Each high-voltage fuse sits in two spring clips, and a catch must keep a clip's lips from spreading when the switch slams. Heights count from the clip's base (mm).
- The fuse's cap is 45 across, with its axis at 55. The clip's jaws measure 47.6 outside there.
- Below, the clip's legs are 39.5 apart outside, with a 5 mm hole through each at 12.
- The lips end at about 93, where they measure 50.7 outside. Each tip has a notch 0.6 deep.
- A bolt head on the base reaches up to 8.3.
- One finger must free the catch, without tools, and it must stay on the clip while the fuse is pulled out upward.
- The clip is live at 12 kV. Poles are 210 apart and need 120 of air, so the width is limited to 90.
- Dry room; 12,000 a year.

A bail of 3 mm stainless wire does the job in one piece: its inturned ends are the pivots, its sides hold the lips, and its top is the finger grip. Stainless needs no plating, which would wear at the notches.

At the lips the bail measures 49.8 mm inside, 0.9 less than the lips, so it draws them together and snaps into their notches. Below that its sides bow out to about 70 mm overall, well clear of the jaws, which bulge to 47.6 mm at the fuse's axis. The bow still leaves 140 mm to the next pole.

The top bar runs 107 mm above the clip's base, with 28 mm between it and the cap for a finger. The ends are sprung apart, let into the 5 mm holes, and reach 7 mm past the legs, so the bail stays on when it is swung aside. They stay clear of the bolt's head.

The model, in build123d:

```python
"""Clasp."""

from functools import cache
from math import cos, radians, sin
from build123d import *

FUSE_CAP_D = 45
FUSE_H = 55
CLIP_W = 26
CLIP_T = 1.5
CLIP_BASE = 19
CLIP_WAIST = 13
CLIP_NECK = 17
CLIP_WRAP = (-45, 30)
CLIP_FLARE = 20
CLIP_LIP = 10
CLASP_WIRE = 3
CLASP_R = 4.5
CLASP_Z = 12
CLASP_H = 95
ORIGIN = (0, 0)


def polar(r, angle, about=ORIGIN):
    return about[0] + r * cos(radians(angle)), about[1] + r * sin(radians(angle))


def both_sides(*half):
    """A path or outline from its right half."""
    return [(-p[0], *p[1:]) for p in half[::-1]] + list(half)


CLIP_ARC = FUSE_CAP_D / 2 - 0.2  # the jaws press on the cap
CLIP_BELLY = polar((CLIP_ARC + CLIP_T / 2) / cos(radians(CLIP_WRAP[1] - CLIP_WRAP[0]) / 2), sum(CLIP_WRAP) / 2, (0, FUSE_H))
CLIP_FOOT, CLIP_THROAT = (polar((CLIP_BELLY[0] - y) / sin(radians(wrap)), wrap + 90, CLIP_BELLY) for y, wrap in zip((CLIP_WAIST, CLIP_NECK), CLIP_WRAP))
CLIP_TIP, NOTCH_DEPTH = CLIP_LIP + CLIP_W / 2, 0.6  # along the lip
CLASP_TIP = polar(CLIP_TIP - NOTCH_DEPTH, 90 - CLIP_FLARE, CLIP_THROAT)[0] + (CLIP_T + CLASP_WIRE) / 2 - 0.5  # it draws the tips in
CLASP_PATH = both_sides((CLASP_TIP, CLASP_H), (CLASP_TIP, CLASP_H - 20), (CLASP_TIP + 7, FUSE_H - CLASP_Z), (CLIP_BASE + 3, 0), (CLIP_BASE - 8, 0))


@cache
def make_clasp():
    """A wire bail that snaps into the notches of the clip's tips and keeps them from spreading. Its origin lies midway between its pivots, 12 above the clip's base."""
    with BuildPart() as clasp:
        with BuildLine(Plane.YZ) as path:
            FilletPolyline(*CLASP_PATH, radius=CLASP_R)
        with BuildSketch(Plane.XZ.offset(CLASP_PATH[-1][0])):
            Circle(CLASP_WIRE / 2)
        sweep(path=path.wire())
    return clasp.part


result = make_clasp()
```
